This tube carries a silica fibre through a vacuum flange and holds a connector ferrule at each end. The flange's air face is z = 0, air side positive.
- Flange: 304 stainless, bore 6.5 mm, with a 0.85 mm thick weld lip ending at z = -11.5.
- Air ferrule: 6 mm foot on the tube's end at z = 12.5, pilot 3.97 mm by 5.5. It must be clamped from the side until it is welded.
- Vacuum ferrule: 6.47 mm foot at z = -32, pilot 4.77 mm by 2.5.
- Fibre: 0.71 mm thick, fixed in both ferrules with 67.1 mm free and 0.13 mm of slack. Cold, it bows 1.76 mm off the axis at z = -9.8 and 1.42 at z = 0, and up to 7% more at worst.

Outside it sees vacuum beyond the lip; inside it must stay at room pressure. In bakes at 250 °C the fibre's slack must take up nearly all of the tube's extra growth; the fibre is proof-tested at 690 MPa. Quantity: 500 a year.

The fibre picks the steel. From 20 to 250 °C stainless 430, at 10.5 ppm/K against silica's 0.5, outgrows it by 10 × 10⁻⁶ × 67.1 × 230 = 0.154 mm. The slack takes up 0.13; the other 0.024 mm does stretch the fibre, by 0.036% or about 26 MPa, 4% of its proof stress. So 430 passes. 304, at about 17, doesn't: it would stretch the fibre by 0.125 mm, five times as much.

I turn it from bar and drill from both ends. The barrel is 6.47 outside with a 4.6 bore, which clears the bowed fibre by 0.18 mm, or 0.06 with the worst bow. The stem is 6 outside and narrows to a 3.8 bore, since the bow is smaller there. Reamed seats of 4.8 and 4.0, each 6 deep, give the pilots 0.03 mm of play for welding.

A low 7.6 mm collar sets the depth. It starts at z = 0.05, because the 304 flange thickens about 0.017 mm more than the shell between collar and weld.

Two side holes lie on the air side, outside the vacuum wall. A 1 mm hole at z = 3.7 vents the bore. An M1.6 hole at z = 8.7 sits over the air pilot and takes the clamping screw; the 1 mm wall there gives it a little over two turns.

CAD program (CadQuery, mm):

```python
"""Shell. The flange's air face on z = 0, stem up."""

from math import radians, tan
import cadquery as cq

FLANGE_BORE = 6.5
WELD_PLAY = 0.03
EDGE = 0.15
DRILL_POINT = 140
STEM_D, STEM_L = 6, 12.5
BARREL_D, BARREL_L = FLANGE_BORE - WELD_PLAY, 32  # through the flange and into the chamber
STEM_BORE, BARREL_BORE = 3.8, 4.6  # room for the fibre's bow
AIR_SEAT_D, VACUUM_SEAT_D, SEAT_L = 4, 4.8, 6  # reamed for the ferrules' pilots
COLLAR_D, COLLAR_H, COLLAR_ROUND, COLLAR_BLEND = 7.6, 0.8, 0.4, 0.25
COLLAR_GAP = 0.05  # shimmed for welding, so that the flange can thicken in a bake
VENT_D, VENT_Z = 1, 3.7
PORT_D = 1.6
PORT_Z = 8.7
PORT_SINK = 1.85


def point(d, angle=DRILL_POINT):
    """Height of the cone that a drill leaves."""
    return d / 2 / tan(radians(angle / 2))


def half(*corners):
    """Corners of a turned section, given as diameter and height."""
    return [(d / 2, z) for d, z in corners]


def rims(part, d, height):
    """The circular edges of one diameter at this height."""
    return part.edges("%CIRCLE").filter(
        lambda e: abs(2 * e.radius() - d) < 0.001 and abs(e.Center().z - height) < 0.001)


shell = (
    cq.Workplane("XZ")
    .polyline(half((BARREL_BORE, -BARREL_L), (BARREL_D, -BARREL_L), (BARREL_D, COLLAR_GAP), (COLLAR_D, COLLAR_GAP),
                   (COLLAR_D, COLLAR_H), (STEM_D, COLLAR_H), (STEM_D, STEM_L), (STEM_BORE, STEM_L),
                   (STEM_BORE, point(BARREL_BORE - STEM_BORE)), (BARREL_BORE, 0)))
    .close()
    .revolve(360, (0, 0, 0), (0, 1, 0))
)
for end, z, seat_d in ((">Z", STEM_L, AIR_SEAT_D), ("<Z", -BARREL_L, VACUUM_SEAT_D)):
    shell = shell.faces(end).workplane(origin=(0, 0, z)).hole(seat_d, SEAT_L)
    shell = rims(shell, seat_d, z).chamfer(EDGE / 2)
shell = rims(shell, COLLAR_D, COLLAR_H).fillet(COLLAR_ROUND)
shell = rims(shell, STEM_D, COLLAR_H).fillet(COLLAR_BLEND)

side = cq.Workplane("YZ", origin=(STEM_D / 2, 0, 0))
shell = shell.copyWorkplane(side).pushPoints([(0, VENT_Z)]).hole(VENT_D, STEM_D / 2)
shell = shell.copyWorkplane(side).pushPoints([(0, PORT_Z)]).cskHole(PORT_D, PORT_SINK, 90, STEM_D / 2)

result = shell
```
